- Moving beam of a wafer stage: it rides front to back and carries the cross axis.
- Datum: beam centre, in the plane of the guide blocks' tops; x across, y to the rear, mm.
- Eight blocks, 48 × 82, the outer four packed up level, at x ±128 and ±446, y -165 and +136. The rail at x -128 is the master.
- Two rails, 20 wide and 870 long, run along x at y -200 and +136, seated 48 up.
- Magnet track, 1,056 × 190 and 69 kg, from y -105 to +85, seated 60 up.
- Two motor coils hang at x ±189.5, pushing 2,000 N each along y.
- The carriage on top weighs 53 kg loaded; everything accelerates at 15 m/s².
- Buffers at x ±518 stop the beam; their tips are 1,074 apart and the travel is 600.
- Also screwed on top: the cross axis's buffer brackets, x ±484 to ±566 at y -153; a cable tray, 746 long, from y +165 to the rear; a cable tower at x +533, y +208.
- Screwed on below: two read-head arms, x ±155 to ±355 along the front edge; two switch dogs at x -487, y ±189. On the front face: the cross axis's scale, its switch rail, and cleats and clips for leads.
- Seats flat and parallel within 0.01. Room at 22 °C. 12 a year.

Every kilogram costs thrust, so the beam is 6061-T6 aluminium of about 62 kg. In steel it would weigh 180 kg, and the extra 118 kg would take 1.8 kN of the 4,000 N.

The buffers fix the depth: 1,074 - 600 = 474 mm. A length of 1,140 mm covers them. The plate is 48 mm thick, with a 12 mm raised pad for the magnet track. Six pockets, 28 mm deep, save 14 kg from below. Solid strips remain over the guide blocks and coils, where the forces enter.

A 3 mm shoulder locates the front cross rail. Two dowels bear on the master rail's blocks and square the beam to its travel. The coils' screws pass through beside the rails and track, so they can be reached from above.

It is milled from stress-relieved plate. Once it has settled, the underside and rail seats are ground to 0.01 mm, and these stay free of paint.

The model, in build123d:

```python
"""Cross beam. The origin is the beam's centre on its top face, where the rails sit, 48 above the guide blocks' tops."""

import math
from typing import NamedTuple
from build123d import *

UP = (0, 0, 1)
DOWN = (0, 0, -1)
FRONT = (0, -1, 0)
SIDES = (-1, 1)
STANDING = (Align.CENTER, Align.CENTER, Align.MIN)
CUT = Mode.SUBTRACT
PITCH = {3: 0.5, 4: 0.7, 5: 0.8, 6: 1, 8: 1.25, 10: 1.5, 12: 1.75, 16: 2, 24: 3}
TAP_DRILL = {3: 2.5, 4: 3.3, 5: 4.2, 6: 5, 8: 6.8, 10: 8.5, 12: 10.2, 16: 14, 24: 21}
CLEARANCE = {3: 3.4, 4: 4.5, 5: 5.5, 6: 6.6, 8: 9, 10: 11, 12: 13.5, 16: 17.5}
COUNTERBORE = {3: 6.5, 4: 8.5, 5: 9.5, 6: 11, 8: 14.5, 10: 17.5, 12: 20, 16: 26}
SUNK_HEAD = 2.24  # times the thread, ISO 10642


def pair(half, middle=0):
    return (middle - half, middle + half)


def row(count, pitch, middle=0):
    return [middle + (k - (count - 1) / 2) * pitch for k in range(count)]


def spots(way, xs, ys, zs):
    """A place for each x, y and z given, with its own z along way."""
    xs, ys, zs = (v if isinstance(v, (list, tuple)) else [v] for v in (xs, ys, zs))
    return [Location(Plane((x, y, z), z_dir=way)) for x in xs for y in ys for z in zs]


def each(outer, inner):
    return [a * b for a in outer for b in inner]


class Screws(NamedTuple):
    """A set of screws. Each spot lies on the tapped face and points to the head, which seats grip further on, sink deep."""

    m: int
    length: int
    grip: float
    spots: list
    sink: float = 0
    head: str = "Cap"

    def at(self, *places):
        return self._replace(spots=each(places, self.spots))

    def inside(self, place):
        return self.at(place.inverse())

    @property
    def thread(self):
        return math.ceil(self.length - self.grip + 1.5 * PITCH[self.m] + 0.2)


STAGE_X = -28  # the stage stands left of the bed's middle, to leave room for its cable loop
BED_TOP = 582
INNER_LAND = 594
CHANNEL_FLOOR = 550


class Guide(NamedTuple):
    """A low profile ball guide, to the catalogue sizes of the EG series."""

    width: float
    height: float
    total: float
    block_width: float
    block_length: float
    holes: float
    m: int
    screw_length: int
    grip: float

    def rail_screws(self, length):
        return Screws(self.m, self.screw_length, self.grip, spots(UP, row(int((length - 20) // 60) + 1, 60), 0, 0), sink=self.height - self.grip)

    def block_screws(self, length, grip, sink):
        return Screws(self.m, length, grip, spots(UP, pair(self.holes / 2), pair(self.holes / 2), self.total), sink=sink)


GUIDE_25 = Guide(23, 18, 33, 48, 82, 35, 6, 20, 9)
GUIDE_20 = Guide(20, 15.5, 28, 42, 76, 32, 5, 16, 7)
DATUM = 3  # height of the reference shoulders
TRACK_LENGTH = 264
TRACK_WIDTH = 190
SPINE = 29
TRACK_SCREWS = Screws(8, 70, 53, spots(UP, row(4, TRACK_LENGTH / 4), TRACK_WIDTH - SPINE / 2, 0), sink=9)
COIL_BAR_Y, COIL_BAR_Z = (-40, -5), (16, 50)
CROSS_HALF, CROSS_DEPTH, CROSS_THICKNESS, CROSS_Y, CROSS_BEVEL = 570, 474, 48, 770, 4
CROSS_TOP = INNER_LAND + GUIDE_25.total + CROSS_THICKNESS
CROSS = Pos(STAGE_X, CROSS_Y, CROSS_TOP)
CROSS_FRONT = -CROSS_DEPTH / 2
CROSS_POCKETS_X, CROSS_POCKETS_Y, CROSS_POCKET_DEPTH = (pair(92), (222, 408), (-408, -222)), ((-150, -8), (8, 205)), 28
X_AXIS_Y, X_RAIL_Y = -32, 168
Y_INNER_X = 128
Y_OUTER_X = 446
Y_BLOCK_Y = (CROSS_Y - 165, CROSS_Y + X_AXIS_Y + X_RAIL_Y)  # the rear blocks' screws straddle the rear X rail, so a key reaches them all
Y_LINES = [Pos(STAGE_X + s * x, 0, z) for x, z in ((Y_INNER_X, INNER_LAND), (Y_OUTER_X, BED_TOP)) for s in SIDES]
Y_BLOCKS = each(Y_LINES, [Pos(0, y, 0) * Rot(0, 0, 90) for y in Y_BLOCK_Y])
DOWEL_6, DOWEL_FIT = (6, 20), 0.02  # tight in one piece, free in the other
SQUARING_DOWELS = spots(UP, (GUIDE_25.block_width + DOWEL_6[0]) / 2 - Y_INNER_X, [y - CROSS_Y for y in Y_BLOCK_Y], -CROSS_THICKNESS - DOWEL_6[1] / 2)  # against the master rail's blocks
Y_INNER_SCREWS, Y_OUTER_SCREWS = GUIDE_25.block_screws(45, 37, 11), GUIDE_25.block_screws(55, 47, 13)
Y_TRACK_X = 212
Y_MOTORS = [Pos(STAGE_X + s * Y_TRACK_X, 0, CHANNEL_FLOOR) for s in SIDES]
Y_COILS = [m * Pos(0, CROSS_Y, 0) * Rot(0, 0, -90 * s) for s, m in zip(SIDES, Y_MOTORS)]
COIL_SEAT = Pos(0, sum(COIL_BAR_Y) / 2, COIL_BAR_Z[1])
Y_COIL_SCREWS = Screws(8, 70, 58, spots(UP, (*pair(113), *pair(156)), 0, 0), sink=29)  # beside the X rails and track, so a coil is changed with X in place
ARM_PLACE = CROSS * Pos(0, CROSS_FRONT, -CROSS_THICKNESS)
ARM_SCREWS = {s: Screws(5, 16, 4, spots(DOWN, (s * 175, s * 255, s * 335), (16, 50), 0), sink=5.6) for s in SIDES}
LEAD_CLEAT = (66, 18, 3.04)
LEAD_CLEATS = [CROSS * Pos(s * 322, CROSS_FRONT, -30) for s in SIDES]
LEAD_CLEAT_SCREWS = Screws(4, 10, LEAD_CLEAT[2], spots(FRONT, pair(22), 0, 0), head="Button")
LEAD_CLIPS = [CROSS * Pos(s * 420, CROSS_FRONT, -19) for s in SIDES]
LEAD_CLIP_SCREW = Screws(4, 8, 1, spots(FRONT, 0, 0, 0), head="Button")
Y_SWITCH_X = -495
Y_DOG, Y_DOG_INSET = (20, 60, 21), 18  # a dog trips its switch just before the buffer and stays over it through the buffer's stroke
Y_DOGS = [CROSS * Pos(Y_SWITCH_X + 8, s * ((CROSS_DEPTH - Y_DOG[1]) / 2 - Y_DOG_INSET), -CROSS_THICKNESS) for s in SIDES]
Y_DOG_SCREWS = Screws(4, 25, 16, spots(DOWN, 0, pair(20), 0), sink=5)
X_RAIL_LENGTH = 870
X_RAILS = [CROSS * Pos(0, y, 0) for y in pair(X_RAIL_Y, X_AXIS_Y)]
X_RAIL_SCREWS = GUIDE_20.rail_screws(X_RAIL_LENGTH)
X_SEGMENTS = 4
X_TRACK_Y = -105
TRACK_PAD = 12
X_TRACKS = [CROSS * Pos(x, X_TRACK_Y, TRACK_PAD) for x in row(X_SEGMENTS, TRACK_LENGTH)]
COIL_PLATE = (460, 16, 62)
X_BUFFER_X = 484
X_BUFFER_Y = X_TRACK_Y + COIL_BAR_Y[0] - COIL_PLATE[1] / 2
X_BUFFERS = [CROSS * Pos(s * X_BUFFER_X, X_BUFFER_Y, 0) * Rot(0, 0, 90 - 90 * s) for s in SIDES]
X_BRACKET_SCREWS = Screws(5, 20, 10, spots(UP, (44, 72), pair(13), 0), sink=6)
SWITCH_RAIL = (564, 15, 4.76)
X_SCALE_PLACE, SWITCH_RAIL_PLACE = CROSS * Pos(0, CROSS_FRONT, -9), CROSS * Pos(0, CROSS_FRONT, -28)
X_SCALE_SCREWS = Screws(3, 20, 12, spots(FRONT, row(5, 138), 0, -1), sink=4)
SWITCH_RAIL_SCREWS = Screws(4, 12, SWITCH_RAIL[2], spots(FRONT, row(4, 176), 0, 0), head="Button")
TRAY = 7.94
TOWER_HEIGHT = 146
TOWER_DECK = (242, 196, 9.53)
TOWER = CROSS * Pos(533, 208, 0)
TOWER_SCREWS = Screws(8, 170, TOWER_HEIGHT + TOWER_DECK[2], spots(UP, pair(17), pair(17), 0))  # in the tube's corners
X_TRAY_PLACE = Pos(STAGE_X, 1000, CROSS_TOP)
X_TRAY_SCREWS = Screws(5, 16, TRAY, spots(UP, row(5, 170), -55, 0), head="Button")


def block(xs, ys, zs, mode=Mode.ADD):
    with Locations((min(xs), min(ys), min(zs))):
        Box(*(abs(b - a) for a, b in (xs, ys, zs)), align=Align.MIN, mode=mode)


def rods(places, d, start, end, mode=Mode.ADD):
    with Locations(*each(places, [Pos(0, 0, start)])):
        Cylinder(d / 2, end - start, align=STANDING, mode=mode)


def bore(places, d, start, end):
    rods(places, d, start, end, CUT)


def clear(*sets):
    """Clearance holes, with their counterbores or countersinks."""
    for screws in sets:
        bore(screws.spots, CLEARANCE[screws.m], 0, screws.grip)
        if screws.sink:
            bore(screws.spots, COUNTERBORE[screws.m], screws.grip, screws.grip + screws.sink)
        if screws.head == "Countersunk":
            radius = SUNK_HEAD * screws.m / 2
            with Locations(*each(screws.spots, [Pos(0, 0, screws.grip - radius)])):
                Cone(0, radius, radius, align=STANDING, mode=CUT)


def tap(*sets):
    """Blind threads, drilled three pitches deeper."""
    for screws in sets:
        bore(screws.spots, screws.m, -screws.thread, 0)
        bore(screws.spots, TAP_DRILL[screws.m], -screws.thread - math.ceil(3 * PITCH[screws.m]), 0)


def datum(guide, length, side, width):
    """The shoulder that a master rail is pressed against; the other rails are drawn tight as the carriage runs along them"""
    block(pair(length / 2), (side * guide.width / 2, side * (guide.width / 2 + width)), (0, DATUM))


pad_length = X_SEGMENTS * TRACK_LENGTH
with BuildPart() as beam:
    block(pair(CROSS_HALF), pair(CROSS_DEPTH / 2), (-CROSS_THICKNESS, 0))
    chamfer(beam.edges().filter_by(Axis.Z), 10)
    chamfer(beam.faces().sort_by(Axis.Z)[-1].edges(), CROSS_BEVEL)
    block(pair(pad_length / 2), (X_TRACK_Y, X_TRACK_Y + TRACK_WIDTH), (0, TRACK_PAD))
    with Locations(CROSS.inverse() * X_RAILS[0]):
        datum(GUIDE_20, X_RAIL_LENGTH, -1, 8)
    with BuildSketch(Plane.XY.offset(-CROSS_THICKNESS)):
        for xs in CROSS_POCKETS_X:
            for ys in CROSS_POCKETS_Y:
                with Locations((sum(xs) / 2, sum(ys) / 2)):
                    RectangleRounded(xs[1] - xs[0], ys[1] - ys[0], 14)
    extrude(amount=CROSS_POCKET_DEPTH, mode=CUT)
    bore(SQUARING_DOWELS, DOWEL_6[0] - DOWEL_FIT, 0, DOWEL_6[1] + 2)
    through = [Y_INNER_SCREWS.at(*Y_BLOCKS[:4]), Y_OUTER_SCREWS.at(*Y_BLOCKS[4:]), Y_COIL_SCREWS.at(*each(Y_COILS, [COIL_SEAT]))]
    clear(*(screws.inside(CROSS) for screws in through))
    tapped = [X_RAIL_SCREWS.at(*X_RAILS), TRACK_SCREWS.at(*X_TRACKS), X_BRACKET_SCREWS.at(*X_BUFFERS), TOWER_SCREWS.at(TOWER), X_TRAY_SCREWS.at(X_TRAY_PLACE),
              *(ARM_SCREWS[s].at(ARM_PLACE) for s in SIDES), Y_DOG_SCREWS.at(*Y_DOGS),
              X_SCALE_SCREWS.at(X_SCALE_PLACE), SWITCH_RAIL_SCREWS.at(SWITCH_RAIL_PLACE), LEAD_CLEAT_SCREWS.at(*LEAD_CLEATS), LEAD_CLIP_SCREW.at(*LEAD_CLIPS)]
    tap(*(screws.inside(CROSS) for screws in tapped))

result = beam.part
```
